Two flat outrigger legs butt together over a robot's keel line, and something has to make them one arch. The legs are 3 mm ABS.

From the top of the frame they stand on, at the keel line: the legs' level ends lie from 6.4 to 13.4 up, and each begins to curve down 12 mm out. Behind the joint a block is cemented, 22 wide and 11 high, which is screwed to the frame. The front face is yours. In front of the legs the frame's top goes on for another 4 mm. Nothing should stand higher than the legs.

A float at the end of each leg lifts with up to 0.28 N, 95.6 mm out. It gets splashed. We need four a year, and they should look like part of the arch.

The joint must pass 0.28 × 95.6 = 27 N mm from leg to leg, so it is the glued area that counts, not the plate's strength. I use 3 mm ABS, the legs' own material, which cements well to them and matches them. It is a plain laser-cut plate.

At 22 wide it matches the block behind and covers 11 mm of each leg, all on the level part. Each leg then has 11 × 7 = 77 mm² of cement, where the moment causes only about 0.2 MPa of shear.

It is 13.4 high, from the frame to the legs' top edge, and its 3 mm fits on the 4 mm of frame in front of the legs. The upper corners are rounded by 1.

The model, in CadQuery:

```python
"""Arch lap. Cemented across the butt of two legs, which makes them one arch.

x runs across from the keel line, and y up from the hull's underside: the frame's top is at y = 82.1."""

import cadquery as cq

SHEET = 3  # ABS, as the legs
THIN_SHEET = 2
HULL_H = 63.2
DECK_T = 1.5
SPACER_H, M3_NUT_H = 5, 2.4
LOWER_DECK_TOP = HULL_H + THIN_SHEET
DECK_Z = LOWER_DECK_TOP + SPACER_H + M3_NUT_H
DECK_TOP = DECK_Z + DECK_T
FRAME_POST_H = 6
FRAME_Z = DECK_TOP + FRAME_POST_H
FRAME_TOP = FRAME_Z + THIN_SHEET
LEG_R = 93
LEG_W = 7
LEG_CENTRE = (12, -1)
CROWN = LEG_CENTRE[1] + LEG_R + LEG_W / 2
LAP_W = 22


lap = (
    cq.Workplane("XY", origin=(0, FRAME_TOP, 0))
    .box(LAP_W, CROWN - FRAME_TOP, SHEET, centered=(True, False, False))
    .edges("|Z and >Y")
    .fillet(1)
)

result = lap
```
